- Job: carry the spring that pulls a pod clamp down, and stop the clamp's stem if someone lifts a clamped pod.
- Datum: the top of a 4 mm cross pin through the 9.95 mm stem. The part rests on this pin and moves with it.
- Spring: 20 outside, 15 inside. Its foot must stand 3.5 above the datum. It pushes with 165 N at rest and about 220 N when raised 3.
- Above: a hardened thrust ring, 10.1 bore and 24 outside, its underside 23.5 over the datum at rest.
- Below: a drive cup round the pin, 16.5 bore and 22 outside, its rim 1.5 over the datum at rest.
- Normal turning raises the stem by 2.5. It must be stopped before 3.5.
- Cleanroom, enclosed, lightly greased. 400 a year.

The stop is simply a matter of length. From pin to thrust ring there are 23.5 mm; a sleeve 20.5 long leaves 3.0, which lies between the normal 2.5 and the limit of 3.5.

The body is 14.5 across, so it centres the spring with 0.25 all round. The 10.2 bore slides over the stem. A 20 mm flange, 1.5 thick, carries the whole end coil. Below it a 2 mm neck of 14.5 drops into the drive cup's bore, so the flange clears the cup's rim by 0.5.

At 220 N the flange bends at about 19 MPa: 4.8 N per mm of neck, 1.5 mm out. Stainless 303 is ample and turns cleanly. The sleeve is turned and drilled from its upper end, then turned round for the neck. At the upper end the outer edge and the bore are chamfered 0.5, to lead in spring and stem.

The model, in build123d:

```python
"""Stop sleeve. Centres the spring and carries it on the cross pin. Its end meets the thrust ring if a clamped pod is pulled up.

z = 0 is the flange's upper face, where the spring stands, 3.5 above the top of the pin."""

from collections import namedtuple
from build123d import *

Spring = namedtuple("Spring", "d wire coils fitted free")
CLAMP_COIL = Spring(20, 2.5, 3.5, 20, 29)  # 165 N at rest, and 185 N when the clamp holds a pod
CLAMP_RISE = 2.5
STOP_SLEEVE_D, STOP_SLEEVE_BORE, STOP_SLEEVE_NECK, STOP_SLEEVE_FLANGE, STOP_SLEEVE_GAP = 14.5, 10.2, 2, 1.5, CLAMP_RISE + 0.5
LEAD_IN = 0.5
CUT = Mode.SUBTRACT
STANDING, HANGING = (Align.CENTER, Align.CENTER, Align.MIN), (Align.CENTER, Align.CENTER, Align.MAX)


def span(size):
    """From and to: a single size lies about zero."""
    return sorted(size) if isinstance(size, tuple) else (-size / 2, size / 2)


def turned(*profile):
    """Revolves corners (radius, z) about z."""
    with BuildSketch(Plane.XZ) as section:
        Polygon(*profile, align=None)
    revolve(section.sketch, Axis.Z)


def disc(d, z, mode=Mode.ADD, at=(Pos(),)):
    """A cylinder along the z of each place."""
    start, end = span(z)
    with Locations(*[place * Pos(0, 0, start) for place in at]):
        Cylinder(d / 2, end - start, align=STANDING, mode=mode)


def drill(d, depth, places):
    disc(d, (-depth, 0), CUT, places)


def lead_in(d, places, size=LEAD_IN):
    """Chamfers the mouths of bores."""
    with Locations(*places):
        Cone(d / 2, d / 2 + size, size, align=HANGING, mode=CUT)


def seat(d, depth, places):
    """A bore with a lead-in."""
    drill(d, depth, places)
    lead_in(d, places)


def spigot(d, z, lead=LEAD_IN):
    """A cylinder from z[0] to z[1], where it has a lead-in."""
    root, end = z
    turned((0, root), (d / 2, root), (d / 2, end + (lead if end < root else -lead)), (d / 2 - lead, end), (0, end))


foot, top = -STOP_SLEEVE_FLANGE - STOP_SLEEVE_NECK, CLAMP_COIL.fitted - STOP_SLEEVE_GAP
with BuildPart() as sleeve:
    spigot(STOP_SLEEVE_D, (foot, top))
    disc(CLAMP_COIL.d, (-STOP_SLEEVE_FLANGE, 0))
    seat(STOP_SLEEVE_BORE, top - foot, [Pos(0, 0, top)])

result = sleeve.part
```
